This block holds the bearing shaft at the foot of one leg of a motion platform. Distances run along the level shaft from the leg's pin.

1. Two taper bearings, 68 mm outside, lie at 55 to 74 and 184 to 203 mm. A loose sleeve keeps their outer rings apart.
2. End caps, 100 mm in diameter with 68 mm spigots, seat at 50 and 210 mm. Each has four M6 screws on an 82 mm circle.
3. The frame's seat is 70 mm below the shaft. It takes six M12 bolts, 77 mm to each side at 67, 130 and 193 mm.
4. Two 8 mm dowels stand 10 mm out of the seat: seen from the pin, 45 mm to the left at 80 mm, and 45 mm to the right at 180. Their spacing may vary by 0.13 mm.
5. The leg pushes or pulls 18.5 kN at the pin.
6. An M8 lifting eye goes on top.
7. A second unit stands beside it, 200 mm between shafts.
8. Indoor use; 180 a year.

The block must hold two bearings in line and resist a pull that overhangs its bolts. I mill it from S355 and paint it. At 180 a year a casting would need a pattern and still need every seat cut.

The 68 mm bore runs straight through, since the sleeve and caps place the bearings. Both seats are therefore in line. Walls are 26 mm at the crown and 28 at the sides. Bevelled, rounded shoulders remove weight and still back the whole cap flange.

The foot is 180 mm wide, leaving 20 mm to the next unit. Its wings are 20 mm thick. If an upward pull tips the block about its far edge, each front bolt takes 18.5 × 210 × 143 / 54,276 = 10.2 kN, or 121 MPa in an M12.

One dowel enters a round hole; the other enters a slot, 9 by 8.05 mm, that points at the first. This takes up the spacing error. The eye's thread is blind, so grease stays in.

CAD program (build123d, mm):

```python
"""Lower housing. The origin lies on the shaft's axis at the leg's pin; z runs along the shaft, and y down to the seat."""

import math
from typing import NamedTuple
from build123d import *

DOWN = (Align.CENTER, Align.CENTER, Align.MAX)
FLIP = Rot(180, 0, 0)
SIDES = (-1, 1)
SLIP = 0.05
LEAD_IN = 0.5
SHIM_T = 0.5  # shims are picked in steps of 0.05 to take the end play out of each pair of cups or outer rings


class Thread(NamedTuple):
    pitch: float
    core: float
    clear: float
    head: float
    sunk: float
    key: float
    sunk_key: float


METRIC = {4: Thread(0.7, 3.3, 4.5, 7, 8.96, 3, 2.5), 5: Thread(0.8, 4.2, 5.5, 8.5, 11.2, 4, 3), 6: Thread(1, 5, 6.6, 10, 13.44, 5, 4),
          8: Thread(1.25, 6.8, 9, 13, 17.92, 6, 5), 10: Thread(1.5, 8.5, 11, 16, 22.4, 8, 6), 12: Thread(1.75, 10.2, 13.5, 18, 26.88, 10, 8)}


class Taper(NamedTuple):
    """A taper roller bearing to ISO 355: widths in all, of the cone and of the cup, its rollers, and its cones' angles and apex."""
    name: str
    bore: float
    od: float
    t: float
    cone: float
    cup: float
    roller: float
    rollers: int
    angle: float
    lean: float
    apex: float
    reach: float
    grams: tuple


B32008 = Taper("32008", 40, 68, 19, 19, 14.5, 6.6, 22, 13.9, 12.4, -114, 126, (89, 181))
B32006 = Taper("32006", 30, 55, 17, 17, 13, 5.9, 19, 16, 14.1, -77, 87.5, (56, 114))


class LockNut(NamedTuple):
    """A slotted nut KM to DIN 981 with its tab washer MB to DIN 5406, whose inner tab lies in a slot of the shaft."""
    size: int
    thread: float
    pitch: float
    od: float
    h: float
    face: float
    washer_od: float
    washer_t: float
    tab: float
    slot: float  # depth in the shaft
    grams: tuple


KM6 = LockNut(6, 30, 1.5, 45, 7, 38, 49, 1.25, 5, 2.5, (43, 8))
KM8 = LockNut(8, 40, 1.5, 58, 9, 50, 62, 1.25, 6, 2.5, (85, 12))
NEAR_FACE = 50
NEAR_CONE = 55
FAR_SET = 7
DOWEL_D = 8
HOUSING_SLOT = (DOWEL_D + 1, DOWEL_D + SLIP)  # the first dowel places a housing; the second clocks it, in a slot that points at the first
EYE_THREAD, EYE_TAP = 8, 15  # an eye lifts one leg with its joints, not the whole machine


class Joint(NamedTuple):
    name: str
    bearing: Taper
    length: float
    width: float
    crown: float
    bevel: float
    blend: float
    tilt: float
    seat: float  # from the cross pin to the housing's seat
    foot: tuple  # width, length, thickness
    foot_at: float
    bolt: tuple  # thread, length
    bolt_x: float
    bolt_pitch: float
    dowels: tuple
    dowel: tuple  # length, and how much of it stands in the frame
    cap_d: float
    cap_pcd: float
    cap_screw: tuple
    cap_tap: float
    boss: tuple  # diameter, height, bevel
    cage: float  # bore that clears the bearing's cage
    sleeve_bore: float
    spacer_d: float
    seal: tuple
    nut: LockNut

    @property
    def far_face(self):
        return NEAR_FACE + self.length

    @property
    def far_cone(self):
        return self.far_face - FAR_SET

    @property
    def shaft_end(self):
        return self.far_cone + self.nut.washer_t + self.nut.h + self.nut.pitch

    @property
    def sleeve_l(self):
        return self.far_cone - NEAR_CONE - 2 * self.bearing.t - SHIM_T

    @property
    def crown_corners(self):
        half = self.width / 2
        return [(-half, self.bevel - self.crown), (self.bevel - half, -self.crown), (half - self.bevel, -self.crown), (half, self.bevel - self.crown)]

    @property
    def seat_plane(self):
        """In the middle of the foot: z into the frame, y along the foot toward the cross pin."""
        return Rot(self.tilt - 90, 0, 0) * Pos(0, -self.foot_at, self.seat)

    @property
    def bolts(self):
        return [(s * self.bolt_x, k * self.bolt_pitch) for s in SIDES for k in (-1, 0, 1)]

    @property
    def dowel_depth(self):
        return self.dowel[0] - self.dowel[1] + 2

    @property
    def slot_place(self):
        """On the seat, at the second dowel, with x toward the first."""
        (x0, y0), (x, y) = self.dowels
        return Pos(x, y) * Rot(0, 0, math.degrees(math.atan2(y0 - y, x0 - x)))

    @property
    def cap_holes(self):
        return circle_of(self.cap_pcd, (45, 135, 225, 315))


LOWER = Joint("Lower", B32008, length=160, width=124, crown=60, bevel=37, blend=25, tilt=0, seat=70, foot=(180, 160, 20), foot_at=130, bolt=(12, 35), bolt_x=77, bolt_pitch=63,
              dowels=((-45, 50), (45, -50)), dowel=(20, 10), cap_d=100, cap_pcd=82, cap_screw=(6, 20), cap_tap=16, boss=(66, 6, 2), cage=64, sleeve_bore=58, spacer_d=46, seal=(48, 62, 8), nut=KM8)
UPPER = Joint("Upper", B32006, length=90, width=96, crown=48, bevel=26, blend=20, tilt=30, seat=108, foot=(140, 90, 15), foot_at=65, bolt=(10, 25), bolt_x=59, bolt_pitch=32,
              dowels=((-36, 16), (36, 16)), dowel=(16, 8), cap_d=78, cap_pcd=65, cap_screw=(5, 16), cap_tap=12, boss=(52, 2, 1), cage=52, sleeve_bore=46, spacer_d=35, seal=(38, 50, 7), nut=KM6)
NIPPLE_TAP = 7
FUNNEL_THREAD = 6


def circle_of(pcd, angles):
    return [(pcd / 2 * math.cos(math.radians(a)), pcd / 2 * math.sin(math.radians(a))) for a in angles]


def drilled(d, depth):
    Cylinder(d / 2, depth, align=DOWN, mode=Mode.SUBTRACT)


def bored(d, depth, c=LEAD_IN):
    drilled(d, depth)
    Cone(d / 2, d / 2 + c, c, align=DOWN, mode=Mode.SUBTRACT)


def drill_depth(d, depth):
    return depth + 3 * METRIC[d].pitch


def tapped(d, depth):
    drilled(d, depth)
    drilled(METRIC[d].core, drill_depth(d, depth))


def spots(frame, points):
    return [frame * Pos(*p) for p in points]


CROWN_FEED = Pos(0, -UPPER.crown, UPPER.far_cone) * Rot(90, 0, 0)
j = LOWER

half, (foot_w, foot_l, foot_t), seat = j.width / 2, j.foot, j.seat_plane
with BuildPart() as block:
    with BuildSketch(Plane.XY.offset(NEAR_FACE)) as section:
        Polygon((-half, j.seat), *j.crown_corners, (half, j.seat), align=None)
        fillet(section.vertices().sort_by(Axis.Y)[:4], j.blend)
    extrude(amount=j.length)
    if j.tilt:
        split(bisect_by=Plane(seat), keep=Keep.BOTTOM)
        split(bisect_by=Plane(seat * Pos(0, foot_l / 2) * Rot(-90, 0, 0)), keep=Keep.BOTTOM)
    with Locations(*[seat * Pos(s * (foot_w / 2 + half) / 2, 0) for s in SIDES]):
        Box(foot_w / 2 - half, foot_l, foot_t, align=DOWN)
    with Locations(*spots(seat, j.bolts)):
        drilled(METRIC[j.bolt[0]].clear, foot_t)
    with Locations(seat * Pos(*j.dowels[0])):
        bored(DOWEL_D, j.dowel_depth)
    with BuildSketch(Plane(seat * j.slot_place)):
        SlotOverall(*HOUSING_SLOT)
    extrude(amount=-j.dowel_depth, mode=Mode.SUBTRACT)
    chamfer(block.edges(Select.LAST).group_by(Axis(seat))[-1], LEAD_IN)
    for face in (Pos(0, 0, NEAR_FACE) * FLIP, Pos(0, 0, j.far_face)):
        with Locations(face):
            bored(j.bearing.od, j.length, 1)
        with Locations(*spots(face, j.cap_holes)):
            tapped(j.cap_screw[0], j.cap_tap)
    if j is LOWER:
        with Locations(Pos(0, -j.crown, j.foot_at) * Rot(90, 0, 0)):
            tapped(EYE_THREAD, EYE_TAP)
    else:
        with Locations(CROWN_FEED):
            tapped(FUNNEL_THREAD, NIPPLE_TAP)
            drilled(METRIC[FUNNEL_THREAD].core, j.crown)

result = block.part
```
